This part hangs the travel gear motor in the open top of a small welding carriage's cast chassis; measure x across from the middle, y along the travel from mid-length and z up from the plate. The motor's mounting face stands at x = 19 and looks toward +x, with its 13 mm pilot at y = −46, z = 66, M4 threads at y = −59 and −11, z = 51 and 81, and its body behind the face from y = −64 to 58, while a 9 mm bearing plate lies on this part's other side under the same screws. The chassis top is at z = 61, open from y = −66 to 64, with M4 threads at x = 0 and 11, y = −72.5 and 69.5; the pinion's teeth push with up to 345 N at x = 37.5, mainly along y, the cover leaves room from y = −79 to 76, and 400 are needed a year.

The motor needs an upright face and the chassis offers two level ones, so a single 3 mm plate with a foot bent at each end does the job. It is laser-cut from S355, bent and zinc plated.

The feet turn toward the motor, just beyond its ends, which leaves the gear side free. The web drops to z = 46 to take the lower motor screws, then slopes up to the far foot. Relief slots 3 mm wide part each 11 mm foot from the hanging web, so that the bends stay clean.

Of the tooth force, 345 × cos 20° = 324 N runs along y, 32 mm from the middle of the foot screws. That is 10.4 N·m, and over feet 142 mm apart it puts 73 N across each, besides 162 N along the travel, little for two M4 screws. The foot holes are drilled after bending, so their places are measured from the finished web.

CAD program (CadQuery, mm):

```python
"""Motor bracket."""

import math
import cadquery as cq

CLEAR = {3: 3.4, 4: 4.5, 5: 5.5, 6: 6.6, 10: 10.5}
CHASSIS_Z1 = 61
WHEEL_D = 60
AXLE_Z = WHEEL_D / 2
CHAIN_PITCH = 6.35
CHAIN_LINKS = 48
SPROCKET_TEETH = 19
WHEELBASE = math.floor((CHAIN_LINKS - SPROCKET_TEETH) / 2 * CHAIN_PITCH)  # a little short, so that no chain is too tight
AXLE_Y = WHEELBASE / 2
MODULE = 1
GEAR_TEETH = 42
PINION_TEETH = 30
MOTOR_Z = AXLE_Z + MODULE * (GEAR_TEETH + PINION_TEETH) / 2
MOTOR_X = 19
GEARBOX_L = 58
GEARBOX_W = 40
GEARBOX_END = 18
MOTOR_HOLES = [(y, z) for y in (-13, 35) for z in (-15, 15)]  # from the output shaft
BRACKET_T, FOOT_W, FOOT_END, FOOT_Y = 3, 11, -6, (-72.5, 69.5)  # motor bracket
FOOT_SCREWS = [(x, y) for y in FOOT_Y for x in (0, 11)]


def round_corners(web, radius, *corners):
    for y, z in corners:
        corner = cq.selectors.NearestToPointSelector((MOTOR_X + BRACKET_T / 2, y, z))
        web = web.edges("|X").edges(corner).fillet(radius)
    return web


def bracket_web():
    """The flat web of the motor bracket, down to where its feet bend."""
    top, bend = MOTOR_Z + GEARBOX_W / 2, CHASSIS_Z1 + 2 * BRACKET_T
    near, far = FOOT_Y[0] + FOOT_W / 2, FOOT_Y[1] - FOOT_W / 2
    low, relief, box_end = MOTOR_Z - GEARBOX_W / 2, bend + BRACKET_T, -AXLE_Y + GEARBOX_L - GEARBOX_END
    web = (
        cq.Workplane("YZ", origin=(MOTOR_X, 0, 0))
        .polyline([(near - FOOT_W, bend), (near, bend), (near, relief), (near + BRACKET_T, relief), (near + BRACKET_T, low), (box_end + 2, low), (far - BRACKET_T, CHASSIS_Z1),
                   (far - BRACKET_T, relief), (far, relief), (far, bend), (far + FOOT_W, bend), (far + FOOT_W, top), (near - FOOT_W, top)])
        .close()
        .extrude(BRACKET_T)
    )
    web = round_corners(web, 1.4, (near, relief), (near + BRACKET_T, relief), (far - BRACKET_T, relief), (far, relief))
    web = round_corners(web, 3, (near + BRACKET_T, low), (far + FOOT_W, top), (near - FOOT_W, top))
    holes = (
        cq.Workplane("YZ", origin=(MOTOR_X, -AXLE_Y, MOTOR_Z))
        .circle(6.6)  # pilot of the gear motor
        .pushPoints(MOTOR_HOLES)
        .circle(CLEAR[4] / 2)
        .extrude(BRACKET_T)
    )
    return web.cut(holes)


t = BRACKET_T
bracket = bracket_web()
for y in FOOT_Y:
    foot = (
        cq.Workplane("XZ", origin=(0, y, 0))
        .moveTo(FOOT_END, CHASSIS_Z1)
        .lineTo(MOTOR_X - t, CHASSIS_Z1)
        .radiusArc((MOTOR_X + t, CHASSIS_Z1 + 2 * t), -2 * t)
        .lineTo(MOTOR_X, CHASSIS_Z1 + 2 * t)
        .radiusArc((MOTOR_X - t, CHASSIS_Z1 + t), t)
        .lineTo(FOOT_END, CHASSIS_Z1 + t)
        .close()
        .extrude(FOOT_W / 2, both=True)
    )
    bracket = bracket.union(foot)
screws = cq.Workplane("XY", origin=(0, 0, CHASSIS_Z1)).pushPoints(FOOT_SCREWS).circle(CLEAR[4] / 2).extrude(t)
bracket = bracket.cut(screws)

result = bracket
```
